Near the tip of a drone's wing, the skins must be held to shape and their lift passed to the spar. Design the rib that does it, 1,500 mm out from the centreline.

Datum: the spar's axis; y aft, z up, in mm.
- The section there is NACA 3415 with a 152 chord, thickened steadily from the nose to a trailing edge 1.6 thick, and set nose up by 2°. Its nose lies 52.5 ahead of the spar's axis, and the chord line 5.4 below it. Towards the tip the chord shrinks by 0.092 per mm.
- The upper skin is 1.0 thick, the lower 1.1.
- The spar is a 15.9 square tube, level with the aircraft. The rib slides on from its outer end.
- An upright web closes the wing behind; its front face is at y 54.3.
- Lift at 3.8 g: about 40 N.
- The left and right wings should share one part, 240 a year in all.

Forty newtons is a light load, so 4 mm birch plywood is ample and gives the skins a firm edge to bond to. The rib is laser-cut and varnished on its faces only; the edges are sanded free of char and stay bare for the glue. A flat part is the same from both faces, so one pattern serves both wings.

The outline is taken at the smaller, outboard face; cut to the larger one, it would hold the skins apart. It stops just short of the rear web.

The upper skin is too close to the spar for a closed hole: only about 1 mm of wood would remain above it. I open the slot to the top, 16.1 mm wide, and let the glue on three sides hold the tube. About 3 mm of wood remains below, so the rib is fragile until it is bonded.

Holes of 10, 9 and 6 mm lighten it and leave about 5 mm of wood to each skin.

The part in OpenSCAD (millimetres):

```openscad
// Fifth rib. x runs aft, y up; the origin lies 5.4 below the spar's axis, midway through the thickness.

$fn = 96;

PLY = 4;
WING_Z = 436;
INCIDENCE = 2;
ROOT_CHORD = 290;
TAPER = 0.092;
ROOT_NOSE = -81;
NOSE_SWEEP = 0.019;
WING_FOIL = [0.15, 0.03];  // thickness and camber
// skins as formed from 1.2 sheet: upper and tail, lower; half the thickness of a trailing edge
SKIN = 1.0;
LOWER_SKIN = 1.1;
EDGE = 0.8;
// this rib seats only behind the nose, as the web cuts off its tail; elsewhere adhesive takes up the skin's uneven inside
SKIN_BOND = 0.18;
RIB_BOND = 0.3;
SLOT_PLAY = 0.2;
OUTER_SPAR = 15.875;
SPAR_Z = 441.4;
LAST_RIB_X = 1500;
AILERON_X = 1000;
FLAP_CHORD = 34;
SHROUD = 7;
SPLINE_STEPS = 12;  // facets between two points of the outline

// The natural cubic spline through the points: its second derivatives, for numbers or vectors ys.
function spline_bends(xs, ys) =
    let (h = [for (k = [0 : len(xs) - 2]) xs[k + 1] - xs[k]],
         rows = eliminate(h, ys, 1, [[0, 0 * ys[0]]]))
    substitute(rows, len(rows) - 1, [0 * ys[0]]);

function eliminate(h, ys, k, rows) =
    k == len(h) ? rows :
    let (last = rows[k - 1],
         pivot = 2 * (h[k - 1] + h[k]) - h[k - 1] * last[0],
         rest = (6 * ((ys[k + 1] - ys[k]) / h[k] - (ys[k] - ys[k - 1]) / h[k - 1]) - h[k - 1] * last[1]) / pivot)
    eliminate(h, ys, k + 1, concat(rows, [[h[k] / pivot, rest]]));

function substitute(rows, k, bends) =
    k == 0 ? concat([rows[0][1]], bends) :
    substitute(rows, k - 1, concat([rows[k][1] - rows[k][0] * bends[0]], bends));

// The spline at the fraction b of its span k.
function spline_at(xs, ys, bend, k, b) =
    let (a = 1 - b, h = xs[k + 1] - xs[k])
    a * ys[k] + b * ys[k + 1]
        + ((pow(a, 3) - a) * bend[k] + (pow(b, 3) - b) * bend[k + 1]) * h * h / 6;

function length_to(points, k) =
    k == 0 ? 0 : norm(points[k] - points[k - 1]) + length_to(points, k - 1);

// A smooth curve through points in the plane.
function curve_through(points) =
    let (n = len(points) - 1,
         ts = [for (k = [0 : n]) length_to(points, k)],
         bend = spline_bends(ts, points))
    concat(
        [for (k = [0 : n - 1], i = [0 : SPLINE_STEPS - 1]) spline_at(ts, points, bend, k, i / SPLINE_STEPS)],
        [points[n]]
    );

// One side of a four-digit aerofoil, nose to tail, moved in by inset.
function foil(chord, shape, side, inset = 0) =
    let (outer = [for (k = [0 : 24])
        let (s = (1 - cos(6 * k)) / (1 - cos(144)),
             half = 5 * shape[0] * (0.2969 * sqrt(s) - 0.126 * s - 0.3516 * pow(s, 2) + 0.2843 * pow(s, 3) - 0.1036 * pow(s, 4)),
             mean = shape[1] * (s < 0.4 ? s * (0.8 - s) / 0.16 : (1 - s) * (s + 0.2) / 0.36))
        [s * chord, (mean + side * half) * chord + side * s * EDGE]])
    [for (k = [0 : 24])
        let (step = outer[min(k + 1, 24)] - outer[max(k - 1, 0)],
             along = k > 0 ? step / norm(step) : [0, side])
        outer[k] + side * inset * [along[1], -along[0]]];

function foil_height(chord, shape, side, y, inset = 0) =
    let (points = foil(chord, shape, side, inset),
         xs = [for (k = [2 : 24]) points[k][0]],
         ys = [for (k = [2 : 24]) points[k][1]],
         k = max([for (i = [0 : len(xs) - 2]) if (i == 0 || xs[i] <= y) i]))
    spline_at(xs, ys, spline_bends(xs, ys), k, (y - xs[k]) / (xs[k + 1] - xs[k]));

function wing_wall(side) = side > 0 ? SKIN : LOWER_SKIN;
function chord_at(x) = ROOT_CHORD - TAPER * abs(x);
function nose_at(x) = ROOT_NOSE + NOSE_SWEEP * abs(x);

HINGE_SWEEP = atan(TAPER - NOSE_SWEEP);

// The front of the rear web beside the aileron.
function web_at(x) =
    nose_at(AILERON_X) + chord_at(AILERON_X) - FLAP_CHORD / cos(HINGE_SWEEP)
        - (x - AILERON_X) * tan(HINGE_SWEEP) - (SHROUD + PLY) * cos(HINGE_SWEEP);

function wing_height(x, y, side, inset = 0) =
    foil_height(chord_at(x), WING_FOIL, side, y - nose_at(x), inset);

// The rib's edge under one skin, nose to tail.
function inside(x, side) =
    let (seat = foil(chord_at(x), WING_FOIL, side, wing_wall(side) + SKIN_BOND),
         clear = foil(chord_at(x), WING_FOIL, side, wing_wall(side) + RIB_BOND))
    [for (k = [0 : 22]) [nose_at(x), 0] + ((k > 2 && k < 8) || k > 18 ? seat[k] : clear[k])];

// A rib about the spar's station: x aft, y up. It stops at the rear web beside the aileron.
module rib_outline(x, thick, spar, lightening) {
    outboard = x + thick / 2;
    upper = inside(outboard, 1);
    lower = inside(outboard, -1);

    difference() {
        rotate(-INCIDENCE)
            difference() {
                polygon(curve_through(concat(
                    [for (k = [22 : -1 : 1]) upper[k]],
                    [(upper[0] + lower[0]) / 2],
                    [for (k = [1 : 22]) lower[k]]
                )));

                translate([web_at(outboard) - 0.05, -25])
                    square([100, 50]);

                for (y = lightening) {
                    high = wing_height(outboard, y, 1, SKIN);
                    low = wing_height(outboard, y, -1, SKIN);
                    translate([y, (high + low) / 2])
                        circle(d = round(high - low - 10));
                }
            }

        // too close under the skin for a closed hole
        slot = spar + SLOT_PLAY;
        translate([-slot / 2, SPAR_Z - WING_Z - slot / 2])
            square([slot, slot / 2 + spar]);
    }
}

x = LAST_RIB_X;
spar = OUTER_SPAR;
lightening = [-24, 21, 39];

linear_extrude(height = PLY, center = true)
    rib_outline(x, PLY, spar, lightening);
```
